We need the small window through which status lamps inside a desktop robot's base shine out. It sits in a sunk oblong on the front wall. Take the sunk floor as datum: the wall's outer face is 0.9 mm in front of it and the inner face 2.9 mm behind. The opening has round ends and measures 26.3 by 11.3 mm at the floor, narrowing to 26.1 by 11.1 mm at the inner face.

The sunk floor is 18 mm high and has round ends. It ends 17 mm from the middle of the opening on one side; on the other a push button's rim starts 31 mm away. Lamps stand behind the wall, so nothing should reach past its inner face. People will press it by mistake, with perhaps 20 N. Indoor use, 2,000 a year.

The window has to pass light, close the opening and take a finger's push from outside. I mould it in dark polycarbonate, as one piece with a rim and a hollow collar.

The rim is 29 by 14 mm, so it overlaps the opening by about 1.4 mm all round. A push goes straight into the wall, and the overlap gives the adhesive its land. It is 1.6 mm thick and stands 0.7 mm proud of the outer wall, with a 0.8 mm radius on its edge.

The collar centres the lens with about 0.2 mm of play a side and ends level with the wall's inner face. It is hollow, with walls of 1.2 to 1.4 mm, so the lamps shine through only the 1.6 mm face and there is no thick block to sink. Collar and pocket taper 2° and the rim 3°. The mould parts under the rim and needs no slide.

CAD program (OpenSCAD, mm):

```openscad
// Indicator lens. z = 0 on the floor of the sunk oblong.

$fn = 96;

PANEL_SINK = 0.9;
LENS_LENGTH = 29;
LENS_HEIGHT = 14;
KEY_WALL = 3.8;

LENS_THICKNESS = 1.6;
LENS_DRAFT = 3;
LENS_FILLET = 0.8;
SKIRT_DEPTH = KEY_WALL - PANEL_SINK;
SKIRT_DRAFT = 2;

// Oblong from z = 0 down; a positive draft widens it towards the bottom.
module obround(length, height, depth, draft = 0) {
    r = height / 2;
    hull()
        for (side = [-1, 1])
            translate([side * (length - height) / 2, 0, -depth])
                cylinder(h = depth, r1 = r + depth * tan(draft), r2 = r);
}

// Half section of a lens end: drafted side, rounded top edge.
module lens_profile() {
    r = LENS_HEIGHT / 2;
    cz = LENS_THICKNESS - LENS_FILLET;
    cx = r - cz * tan(LENS_DRAFT) - LENS_FILLET / cos(LENS_DRAFT);
    steps = 24;
    polygon(concat(
        [[0, 0], [r, 0]],
        [for (i = [0:steps])
            let (a = LENS_DRAFT + (90 - LENS_DRAFT) * i / steps)
            [cx + LENS_FILLET * cos(a), cz + LENS_FILLET * sin(a)]],
        [[0, LENS_THICKNESS]]
    ));
}

module lens() {
    hull()
        for (side = [-1, 1])
            translate([side * (LENS_LENGTH - LENS_HEIGHT) / 2, 0, 0])
                rotate_extrude()
                    lens_profile();
}

difference() {
    union() {
        lens();
        obround(LENS_LENGTH - 3.2, LENS_HEIGHT - 3.2, SKIRT_DEPTH, -SKIRT_DRAFT);
    }
    obround(LENS_LENGTH - 6, LENS_HEIGHT - 6, SKIRT_DEPTH + 1, SKIRT_DRAFT);
}
```
